An inductive switch tells a printer when its vertical slide is near the top. This part, on the slide, is what the switch detects. Zero is the lifting screw's axis at the slide's top face; x runs right, y to the rear.

- Two M3 threads in the slide's top: (9, -15.5) and (19, -15.5) mm.
- The switch's face spans x = 38 to 56 at y = 3, looking forward. With the slide 35 mm below its top stop, it spans heights 23 to 44.
- The switch responds to metal 1 to 2 mm in front of its face; aluminium cuts that range to less than half.
- Keep clear of the nut's flange, 11 mm in radius about zero, and of an 8 mm rod at (25.5, 0) with its bushing, which is 15 mm across and stands 7 mm out of the slide's top.
- The slide is slit at x = 25.5, forward of the rod. The part to the right of the slit must stay free to clamp.
- No load but its own weight. 100 a year.

The switch needs steel in front of it, and the shortest way there is a flat L. I laser-cut it from 3 mm steel and powder coat it; there is nothing to fold.

One arm runs to the right along the slide's front edge, 9.4 mm wide. There it passes 3.3 mm ahead of the rod's bushing and just misses the nut's flange. At its end, a 16 mm wide arm turns back and stops 1.5 mm short of the switch's face.

With the slide right up, the switch's face spans heights -12 to 9 mm, and the flag, at 0 to 3 mm, lies well inside that.

Both screws are on the left of the slit. The flag lies over the clamping jaw but isn't fastened to it, so the jaw can still close.

The model, in CadQuery:

```python
"""Z flag. The steel target of the Z home switch.
The finished part's origin is the left screw hole's axis at the underside: (9, -15.5, 0) from the lifting screw's axis at the slide's top."""

import cadquery as cq

CLEARANCE = {2: 2.4, 2.5: 2.9, 3: 3.4, 4: 4.5, 5: 5.5, 6: 6.6}
SWITCH_T = 10
CARRIAGE_Y = (315, 353)
BACK_T = 6
BACK_Y = CARRIAGE_Y[0] - BACK_T
Z_SWITCH = (47, BACK_Y, 333)
Z_FLAG_T = 3


def plan(origin):
    """A workplane that carries the layout's own sizes into a piece built about origin."""
    return cq.Workplane("XY", origin=(-origin[0], -origin[1], 0))


def span(across, up, radius):
    """A plate with rounded corners between limits."""
    return (
        plan(Z_FLAG)
        .center(sum(across) / 2, sum(up) / 2)
        .rect(across[1] - across[0], up[1] - up[0])
        .extrude(Z_FLAG_T)
        .edges("|Z")
        .fillet(radius)
    )


def about(width, middle=0):
    return middle - width / 2, middle + width / 2


Z_FLAG_SCREWS = [(x, 280.5) for x in (9, 19)]
Z_FLAG = Z_FLAG_SCREWS[0]

across = about(16, Z_SWITCH[0])
holes = plan(Z_FLAG).pushPoints(Z_FLAG_SCREWS).circle(CLEARANCE[3] / 2).extrude(Z_FLAG_T)
flag = (
    span((Z_FLAG[0] - 5, across[1]), about(9.4, Z_FLAG[1]), 1.5)
    .union(span(across, (Z_FLAG[1], BACK_Y - SWITCH_T - 1.5), 1.5))
    .cut(holes)
)

result = flag
```
